We need a removable cover for the upper end of a welding robot's lower arm, over the elbow joint's sensor and wiring. The arm's end is a ball of radius 74 mm, cut flat 29 mm beyond its centre. The cover's underside lies 2 mm further out, on a gasket, and the cover completes that ball flush.

Take the centre of the cover's underside as datum. The casting has a Ø116 opening and, in lugs that reach into it, four M4 threads at radius 58, at 45° to the axes. Between cover and casting lies a sponge gasket, 3 mm thick when free, which seals at 2 mm and about 0.1 MPa. Overtightening must not crush it. The threads open into the arm, so a bonded sealing washer, 8 mm wide and 1 mm thick, lies under each screw head.

Nothing inside rises above the underside. The cover meets spatter, splashed water (IP67) and people's arms, so nothing may stand proud of the ball. It carries only the gasket's pressure and knocks. Quantity: 1,000 a year.

A smooth shell with sunk screws suits injection moulding, and PC-ABS V0 resists flame from spatter. The shell is a cap of the 74 mm ball, 43 mm high, with an even 3 mm wall that cools evenly away from the screws.

Each screw sits at the bottom of a well, 8.6 mm wide at its seat and opening by 1° a side so that it leaves the mould. Under the head lie the sealing washer, which the seat's width admits, and 3 mm of plastic. The 5.96 mm hole takes a pressed-in 6 mm steel sleeve, long enough to reach the casting. The screw stops on that sleeve, so the gasket ends at 2 mm at any tightening torque.

Each well leaves the steep side of the ball at an angle of about 33°. A sharp lip there could scratch an arm that slides over it, so the lip has a radius of 0.5 mm all round.

The wall round each well runs out to the rim, which avoids a thin pocket between them and widens the sealing face at the screw. The plastic there is nearly 5 mm thick in places, so it cools later than the shell and may leave a slight sink in the skin.

The gate stands inside the crown. Its stub, Ø4.5 and 0.4 mm high, marks neither the skin nor the sealing rim.

The part in build123d (millimetres):

```python
"""Upper dome cover."""

import math
from functools import cache
from build123d import *

LOWER_ARM = 700
FOREARM = 500
RING_AT = dict(S=168, L=102, U=90, R=103, B=72, T=88)  # middle of each joint's seam, along its axis
RING_D = dict(S=192, L=192, U=162, R=140, B=124, T=116)
RING_W = 6
SHOULDER_ROWS = [((-96, -103.5), (96, -103.5), 192), ((-96, -103), (96, -84), 192), ((-96, -102.4), (96, -64), 193), ((-96, -101.8), (97, -44), 195),
                 ((-96.1, -101.2), (102, -22), 199), ((-96.2, -100.6), (104, 0), 203), ((-96.4, -99.8), (98, 36), 207), ((-96.7, -99), (74, 74), 209),
                 ((-97.1, -98.2), (36, 98), 207), ((-97.5, -97.5), (0, 104), 203), ((-97.7, -97.1), (-22, 102), 199), ((-97.9, -96.7), (-44, 98), 195),
                 ((-98.1, -96.4), (-62, 96), 193), ((-98.3, -96.2), (-80, 96), 192), ((-98.5, -96), (-98.5, 96), 192)]  # y, z
ELBOW_ROWS = [((81, -87), (-81, -87), 162), ((81, -85), (-81, -72), 163, 4), ((81.2, -83), (-82, -56), 166, 10), ((81.6, -81), (-85, -38), 171, 15),
              ((82.3, -79), (-90, -18), 176, 18), ((83.4, -77), (-92, 4), 180, 19), ((85, -75), (-86, 36), 182, 19), ((87, -73.2), (-66, 66), 182, 18),
              ((89, -72), (-36, 86), 179, 16), ((91, -71), (-2, 94), 174, 13), ((93, -70.5), (26, 91), 166, 9), ((94.8, -70.2), (50, 82), 155, 5),
              ((96.4, -70), (68, 73), 145, 2), ((98, -70), (84, 70), 141), ((99.5, -70), (99.5, 70), 140)]  # x, y; the last number is the belly underneath
WRIST_ROWS = [((91, 104), (91, 220), 116), ((74, 104), (76, 220), 116), ((54, 103), (62, 221), 121), ((28, 100), (48, 226), 132),
              ((0, 96), (34, 232), 144), ((-28, 92), (22, 236), 154), ((-56, 91), (11, 238), 161), ((-82, 99), (0, 239), 162),
              ((-99, 113), (-24, 240), 156), ((-114, 129), (-52, 239), 143), ((-127, 144), (-80, 235), 123), ((-137, 157), (-106, 227), 96),
              ((-144, 168), (-127, 216), 66), ((-148, 178), (-140, 204), 37), ((-148.5, 186), (-146, 195), 13)]  # x, y
WRIST_CENTRE, WRIST_R = (-45, 168, 0), 81
SHOULDER_R, ELBOW_R = 104, 92
LOW_BARREL = (172, 214, 142)
TOP_BARREL = (148, 198, 126)
COLLAR_BLEND = 24
FOREARM_ROWS = [(106, 140, 140), (118, 140, 140), (132, 137, 137), (160, 122, 122), (190, 107, 107), (225, 101, 101), (290, 96, 98),
                (360, 90, 96), (430, 84, 95), (500, 80, 92)]
TIP_BARREL = (116, 10, -50)
HATCH_X = 245
HATCH_L = 100
HATCH_Y = 28
HATCH_SCREWS = (76, 56)
COVER_WALL = 3
COVER_WELL = 8.6
WELL_LIP = 0.5  # radius of the edge where a well leaves the skin, which arms touch
WELL_LAND = (4, 28.5)  # width and height of the land that blunts two wells where they leave the wrist cover's steep side
SPRUE_D, SPRUE_STUB, SPRUE_Y = 4.5, 0.4, {"Wrist": 25}  # each cover is gated inside its crown, away from its skin and its sealing rim
SLEEVE_HOLE = 5.96


def seam_plane(centre, toward, tilt_to, tilt, distance):
    """A cover's underside: distance from a ball's centre, facing toward one way and tilted to another."""
    a, b = Vector(toward), Vector(tilt_to)
    normal = a * math.cos(math.radians(tilt)) + b * math.sin(math.radians(tilt))
    return Plane(Vector(centre) + normal * distance, x_dir=a.cross(b), z_dir=normal)


COVER = {  # link, underside, and the radii of the seam, the screw circle and the opening under it
    "Shoulder": ("shoulder", seam_plane((0, 0, 0), (0, 1, 0), (0, 0, 1), 45, 31), 104, 91, 88),
    "Lower dome": ("lower arm", seam_plane((0, -LOW_BARREL[1], 0), (0, -1, 0), (0, 0, -1), 15, 27), 82, 73, 72),
    "Upper dome": ("lower arm", seam_plane((0, -TOP_BARREL[1], LOWER_ARM), (0, -1, 0), (0, 0, 1), 15, 31), 67, 58, 58),
    "Elbow": ("elbow", seam_plane((0, 0, -7), (0, 1, 0), (-1, 0, 0), 45, 26), 98, 85, 83),
    "Forearm dome": ("forearm", seam_plane((FOREARM, -TIP_BARREL[1], 0), (0, -1, 0), (1, 0, 0), 17, 24), 54, 45, 45),
    "Wrist": ("wrist", seam_plane((-41, 169, 0), (-1, 0, 0), (0, 1, 0), 30, -1), 81, 72, 72)}
HATCH = Plane((HATCH_X, -HATCH_Y, 0), x_dir=(1, 0, 0), z_dir=(0, -1, 0))


def polar(radius, angle):
    return radius * math.cos(math.radians(angle)), radius * math.sin(math.radians(angle))


def circle_of(pcd, count, start=0):
    return [polar(pcd / 2, start + 360 * k / count) for k in range(count)]


def corners_of(size):
    return [(sx * size[0] / 2, sy * size[1] / 2) for sx, sy in ((1, 1), (-1, 1), (-1, -1), (1, -1))]


def turned(profile, plane=Plane.XY):
    """A solid of revolution through (diameter, z) corners; a third number is the radius of the arc that leads to that corner."""
    with BuildPart() as solid:
        with BuildSketch(Plane.XZ):
            with BuildLine():
                for a, b in zip(profile, profile[1:] + profile[:1]):
                    ends = (a[0] / 2, a[1]), (b[0] / 2, b[1])
                    RadiusArc(*ends, b[2]) if len(b) > 2 else Line(*ends)
            make_face()
        revolve(axis=Axis.Z)
    return plane * solid.part


def sleeve(outer, inner, low, high, plane=Plane.XY):
    return turned([(inner, low), (outer, low), (outer, high), (inner, high)], plane)


def oval(inner, outer, width, belly, plane):
    """An oval section that stands square on a link's parting plane; its lower half is fuller by belly."""
    a, b = plane.from_local_coords(inner), plane.from_local_coords(outer)
    round_, quarters = circle_of(1, 24) * 2, []
    for k in (0, 6, 12, 18):
        across = plane.z_dir * (width if k < 12 else width + 2 * belly)
        points = [(a + b) / 2 + (b - a) * x + across * y for x, y in round_[k:k + 7]]
        ways = [(across * x - (b - a) * y) * math.pi / 12 for x, y in (round_[k], round_[k + 6])]
        quarters.append(Edge.make_spline(points, ways, parameters=list(range(7)), scale=False))
    return Wire(quarters)


def even(rows, count=36):
    """Rows at even steps, on curves that pass through the given ones and never overshoot them."""
    flat = [(*inner, *outer, width, sum(belly)) for inner, outer, width, *belly in rows]
    steps = [math.dist(a, b) for a, b in zip(flat, flat[1:])]
    rates = [[(v - u) / h for u, v in zip(a, b)] for a, b, h in zip(flat, flat[1:], steps)]
    slopes = [rates[0], *([2 * p * q / (p + q) if p * q > 0 else 0 for p, q in zip(a, b)] for a, b in zip(rates, rates[1:])), rates[-1]]
    for i in range(count):
        s, k = i * sum(steps) / (count - 1), 0
        while k < len(steps) - 1 and s > steps[k]:
            s, k = s - steps[k], k + 1
        t, h = s / steps[k], steps[k]
        row = [(1 + 2 * t) * (1 - t) ** 2 * a + t * (1 - t) ** 2 * h * p + t * t * (3 - 2 * t) * b + t * t * (t - 1) * h * q
               for a, b, p, q in zip(flat[k], flat[k + 1], slopes[k], slopes[k + 1])]
        yield tuple(row[:2]), tuple(row[2:4]), *row[4:]


def bulb(rows, plane):
    """A smooth body lofted through oval sections."""
    return Solid.make_loft([oval(*row, plane) for row in even(rows)])


def shrunk(solid, centre, radius, wall):
    return solid.scale(1 - wall / radius, about=centre)


def barrel(sizes, collar_d, face, plane, wall=0):
    """A joint's barrel along a plane's z: a collar from face, a blend, a cylinder and a dome."""
    d, centre, collar_end = sizes
    d, collar_d = d - 2 * wall, collar_d - 2 * wall
    step = (collar_d - d) / 2
    bend = (step ** 2 + COLLAR_BLEND ** 2) / (4 * step)
    return turned([(0, face), (collar_d, face), (collar_d, collar_end), (d + step, collar_end + COLLAR_BLEND / 2, -bend), (d, collar_end + COLLAR_BLEND, bend),
                   (d, centre), (0, centre + d / 2, -d / 2)], plane)


def cover_screws(name):
    return circle_of(2 * COVER[name][3], 4, 45)


@cache
def shoulder_skin():
    return bulb(SHOULDER_ROWS, Plane.YZ)


@cache
def elbow_skin():
    return bulb(ELBOW_ROWS, Plane.XY)


@cache
def forearm_bodies(wall=0):
    """The forearm's tapered tube and the barrel at its tip."""
    tube = bulb([((x, wall - w / 2), (x, w / 2 - wall), h - 2 * wall) for x, w, h in FOREARM_ROWS], Plane.XY)
    return tube, barrel(TIP_BARREL, RING_D["B"], RING_W / 2 - RING_AT["B"], Plane((FOREARM, 0, 0), x_dir=(1, 0, 0), z_dir=(0, -1, 0)), wall)


@cache
def wrist_egg():
    return bulb(WRIST_ROWS, Plane.XY)


def screw_well(name, at):
    """The sunk seat and the hole of a cover's screw."""
    plane = Plane((*at, 0), x_dir=(*at, 0))
    with BuildPart() as well:
        add(Pos(*at) * turned([(0, -1), (SLEEVE_HOLE, -1), (SLEEVE_HOLE, COVER_WALL), (COVER_WELL, COVER_WALL), (COVER_WELL + 2.5, 75), (0, 75)]))
        if name == "Wrist" and at[1] > 0:
            with BuildSketch(plane.offset(WELL_LAND[1])):
                Rectangle(COVER_WELL, WELL_LAND[0], align=(Align.MIN, Align.CENTER))
            extrude(amount=10, taper=-10)
    return well.part


def well_boss(at, to_rim=True):
    """The wall round a screw's well; in a dome it runs out to the rim."""
    with BuildPart() as boss:
        with BuildSketch(Plane.XY.offset(-2)):
            with Locations(Pos(*at) * Rot(0, 0, math.degrees(math.atan2(at[1], at[0]))) * Pos(10 * to_rim, 0)):
                SlotCenterToCenter(20, COVER_WELL + 4.4) if to_rim else Circle(COVER_WELL / 2 + 2)
        extrude(amount=77, taper=-1)
    return boss.part


@cache
def cover_bodies(name):
    """A cover's outer body and its hollow, both of which run on below the seam, and its screws."""
    if name == "Hatch":
        screws = corners_of(HATCH_SCREWS)
        with BuildPart() as outer:
            with BuildSketch(Plane.XY.offset(-2)):
                Rectangle(HATCH_L, 140)
            extrude(amount=40, taper=1)
            add(HATCH.to_local_coords(forearm_bodies()[0]), mode=Mode.INTERSECT)
        with BuildPart() as hollow:
            with BuildSketch(Plane.XY.offset(-1)):
                Rectangle(HATCH_L - 2 * COVER_WALL, 140)
            extrude(amount=40, taper=1)
            add(HATCH.to_local_coords(forearm_bodies(COVER_WALL)[0]), mode=Mode.INTERSECT)
            fillet([e for e in hollow.faces().filter_by(GeomType.PLANE).edges() if e.center().Z > 0], COVER_WALL / 2)
            add([well_boss(p, False) for p in screws], mode=Mode.SUBTRACT)
        return outer.part, hollow.part, screws
    skin, centre, radius = {
        "Shoulder": (shoulder_skin, (0, 0, 0), SHOULDER_R), "Elbow": (elbow_skin, (0, 0, 0), ELBOW_R), "Wrist": (wrist_egg, WRIST_CENTRE, WRIST_R + 5),
        "Lower dome": (None, (0, -LOW_BARREL[1], 0), LOW_BARREL[0] / 2), "Upper dome": (None, (0, -TOP_BARREL[1], LOWER_ARM), TOP_BARREL[0] / 2),
        "Forearm dome": (None, (FOREARM, -TIP_BARREL[1], 0), TIP_BARREL[0] / 2)}[name]
    plane, screws = COVER[name][1], cover_screws(name)
    centre = plane.to_local_coords(Vector(centre))
    body = plane.to_local_coords(skin()) if skin else Pos(centre) * Solid.make_sphere(radius)
    with BuildPart() as outer:
        add(body)
        split(bisect_by=Plane.XY.offset(-2))
    with BuildPart() as hollow:
        add(shrunk(body, centre, radius, COVER_WALL))
        split(bisect_by=Plane.XY.offset(-1))
        add([well_boss(p) for p in screws], mode=Mode.SUBTRACT)
    return outer.part, hollow.part, screws


def crown(name):
    """The top of a cover's hollow, where its sprue stands."""
    hits = cover_bodies(name)[1].find_intersection_points(Axis((0, SPRUE_Y.get(name, 0), 0), (0, 0, 1)))
    return Plane(max((p for p, _ in hits), key=lambda p: p.Z), x_dir=(1, 0, 0))


name = "Upper dome"

outer, hollow, screws = cover_bodies(name)
wells, stub = [screw_well(name, p) for p in screws], sleeve(SPRUE_D, 0, -SPRUE_STUB, COVER_WALL / 2, crown(name))
with BuildPart() as shell:
    add(outer)
    split(bisect_by=Plane.XY)
    add(hollow, mode=Mode.SUBTRACT)
    add(stub)
    add(wells, mode=Mode.SUBTRACT)
    ball = shell.faces().filter_by(GeomType.SPHERE).sort_by(SortBy.AREA)[-1]
    fillet(ball.edges().filter_by(GeomType.BSPLINE), WELL_LIP)  # the wells' lips; the ball's other edges are circles

result = shell.part
```
